- Job: at a carriage's end, lift balls off the rail and turn them into their return bores.
- Datum: rail's centre plane and foot; depth from the body's end face.
- Balls: 2 mm, from ±4.9 to ±8.1 mm, 4.2 mm up, turning at 1.6 mm radius about axes in the body's face.
- A 0.8 mm plate lies against the body. Plate and body have 1.5 mm locating holes at ±8.2 mm, 8 mm up, 1.5 mm deep in the body.
- Rail: 9 × 6.5 mm, with raceways round the balls and slots 0.8 mm high, 3.4 mm from the centre plane.
- Two 0.3 mm wires run at ±3.65 mm, cross outward at 3.45 mm depth and hook back 1.2 mm at ±9.1 mm.
- M1.6 screws: ±5.2 mm, 8 mm up; they clamp an end seal against the cap's outer face. Oil needle: centre, 8 mm up; oil must reach both turns.
- Room: 4.5 mm depth, within 20 mm width and from 2 mm (the carriage's underside) to 10 mm up.
- 200,000 a year, 60 °C.

Sliding balls, oil and fine detail point to moulded acetal. The turns open towards the plate, so the core pulls straight out. Behind them stands 1.1 mm of wall, or 0.4 mm where the wires cross.

A scoop reaches into each raceway, 0.2 mm clear of the rail. Its nose, 0.5 mm high, runs in the rail's slot. The nose's blunt end spans 3.85 to 4.08 mm from the centre plane, and a ball's inner side is at 3.9 mm. The ball so meets the end's outer edge 0.18 mm above that side, where its flank slopes 35° to its travel, and is lifted.

Grooves 0.5 mm wide hold the wires with 0.2 mm of end play, so they stay unstressed. A 0.6 mm square groove in the inner face leads oil from the centre to both turns and widens to a ring round each screw, which would otherwise block it.

Pegs of 1.45 mm locate plate and cap on the body. Four hollows in the outer face thin the thick places against sink marks.

The model, in build123d:

```python
"""Return cap. The turns' axes lie on z = 0, the body's face; y is the height above the rail's foot."""

from build123d import *

RAIL_W = 9
RAIL_H = 6.5
RAIL_CHAMFER = 0.3
BALL_D = 2
RACE_X, RACE_Z = 4.9, 4.2  # centre of a loaded row
TURN_R = 1.6
RETURN_D = 2.2
TURN_X, RETURN_X = RACE_X + TURN_R, RACE_X + 2 * TURN_R
BODY_CHAMFER = 0.4
SCREW_X = 5.2
SCREW_Z = 8
SCREW_HOLE = 1.8
CAP_W, CAP_TOP, CAP_BOTTOM, CAP_CHAMFER, DRAFT = 19.8, 9.6, 2.1, 1, 0.5
PLATE_T = 0.8
CAP_END = 3.8
CAP_GAP = 0.2  # clear of the rail
SCOOP_START, NOSE_START = 1.7, 1.2  # blunt ends of a scoop, and of its nose in the wire slot
PEG_X = 8.2
PEG_Z = 8
PEG_HOLE = 1.5
PEG_L = 1
PEG_PLAY = 0.05
PEG_LEAD = 0.2
HOLLOW_XS, HOLLOW_L, HOLLOW_W, HOLLOW_DEPTH = (2.2, 7.9), 1.6, 1.2, 1.6  # against sink
OIL_D = 1.2
OILWAY_W, OILWAY_DEPTH, OILWAY_R, OILWAY_X, BYPASS_D = 0.6, 0.6, 1, 7.7, 2.4
WIRE_D, WIRE_R, WIRE_X, TANG_X, TANG_L, WIRE_GROOVE = 0.3, 0.6, 3.65, 9.1, 1.2, 0.5
WIRE_SIDE_PLAY, WIRE_END_PLAY = 0.05, 0.2  # each way
WIRE_END = CAP_END - WIRE_END_PLAY - WIRE_D / 2
ON_BASE = (Align.CENTER, Align.MIN)
STANDING = (Align.CENTER, Align.CENTER, Align.MIN)


def pair(x, *rest):
    """A place and its mirror image across the rail."""
    return Locations((x, *rest), (-x, *rest))


def rail_room(gap):
    """The rail's outline above the carriage's underside, grown by a gap."""
    with BuildSketch() as room:
        with Locations((0, CAP_BOTTOM)):
            Rectangle(RAIL_W + 2 * gap, RAIL_H + gap - CAP_BOTTOM, align=ON_BASE)
        chamfer(room.vertices().group_by(Axis.Y)[-1], RAIL_CHAMFER + gap / 2)
        with pair(RACE_X, RACE_Z):
            Circle(BALL_D / 2 - gap, mode=Mode.SUBTRACT)
    return room.sketch


def end_outline(gap):
    """Outline of guide plate, cap and seal: a U that follows the rail, with a tongue in each raceway."""
    with BuildSketch() as outline:
        with Locations((0, CAP_BOTTOM)):
            Rectangle(CAP_W, CAP_TOP - CAP_BOTTOM, align=ON_BASE)
        chamfer(outline.vertices().group_by(Axis.Y)[-1], CAP_CHAMFER)
        chamfer(outline.vertices().group_by(Axis.Y)[0], BODY_CHAMFER)
        add(rail_room(gap), mode=Mode.SUBTRACT)
    return outline.sketch


def turn_rooms(cored=False):
    """Both U-turns of one end; cored, they take in their middles."""
    with BuildPart() as rooms:
        with BuildSketch():
            with Locations((RETURN_X, RACE_Z)):
                Circle(RETURN_D / 2)
                if cored:
                    Rectangle(TURN_R, RETURN_D, align=(Align.MAX, Align.CENTER))
        revolve(axis=Axis((TURN_X, 0, 0), (0, -1, 0)), revolution_arc=180)
        mirror(about=Plane.YZ)
    return rooms.part


def oilway():  # groove from the inlet to both turns, with a ring round each screw
    with BuildPart() as groove:
        with BuildSketch(Plane.XY.offset(PLATE_T)):
            with BuildLine():
                FilletPolyline((0, SCREW_Z), (SCREW_X, SCREW_Z), (OILWAY_X, RAIL_H), (OILWAY_X, RACE_Z), radius=OILWAY_R)
            trace(line_width=OILWAY_W)
            with Locations((SCREW_X, SCREW_Z)):
                Circle(BYPASS_D / 2)
            mirror(about=Plane.YZ)
        extrude(amount=OILWAY_DEPTH, dir=(0, 0, 1))
    return groove.part


seat_x, seat_w = (WIRE_X + TANG_X) / 2, TANG_X - WIRE_X - WIRE_D - 2 * WIRE_SIDE_PLAY
with BuildPart() as cap:
    with BuildSketch(Plane.XY.offset(PLATE_T)):
        add(end_outline(CAP_GAP))
    extrude(amount=CAP_END - PLATE_T, taper=DRAFT)
    with pair(RACE_X, RACE_Z):  # the tongues are cut back to scoops, and each gets a nose
        Cylinder(BALL_D / 2, SCOOP_START, align=STANDING, mode=Mode.SUBTRACT)
    with pair(seat_x, RACE_Z, NOSE_START):
        Box(seat_w, WIRE_GROOVE, CAP_END - NOSE_START, align=STANDING)
    add(turn_rooms(cored=True), mode=Mode.SUBTRACT)
    add(oilway(), mode=Mode.SUBTRACT)
    with BuildSketch(Plane.XZ.offset(-RACE_Z)):  # grooves round the seats of the wires' ends
        with pair(seat_x, WIRE_END - TANG_L - WIRE_END_PLAY):
            Rectangle(seat_w + 2 * WIRE_GROOVE, CAP_END, align=ON_BASE)
        with pair(seat_x, 0):
            RectangleRounded(seat_w, 2 * (WIRE_END - WIRE_END_PLAY) - WIRE_D, WIRE_R, mode=Mode.SUBTRACT)
    extrude(amount=WIRE_GROOVE / 2, both=True, mode=Mode.SUBTRACT)
    with BuildSketch(Plane.XY.offset(CAP_END)):
        for x in HOLLOW_XS:
            with pair(x, SCREW_Z):
                SlotOverall(HOLLOW_L, HOLLOW_W)
    extrude(amount=-HOLLOW_DEPTH, taper=DRAFT, mode=Mode.SUBTRACT)
    with pair(SCREW_X, SCREW_Z, CAP_END):
        Hole(SCREW_HOLE / 2)
    with Locations((0, SCREW_Z, CAP_END)):
        Hole(OIL_D / 2)
    with pair(PEG_X, PEG_Z, -PEG_L):
        Cylinder((PEG_HOLE - PEG_PLAY) / 2, PEG_L + PLATE_T, align=STANDING)
    chamfer(cap.edges().group_by(Axis.Z)[0], PEG_LEAD)

result = cap.part
```
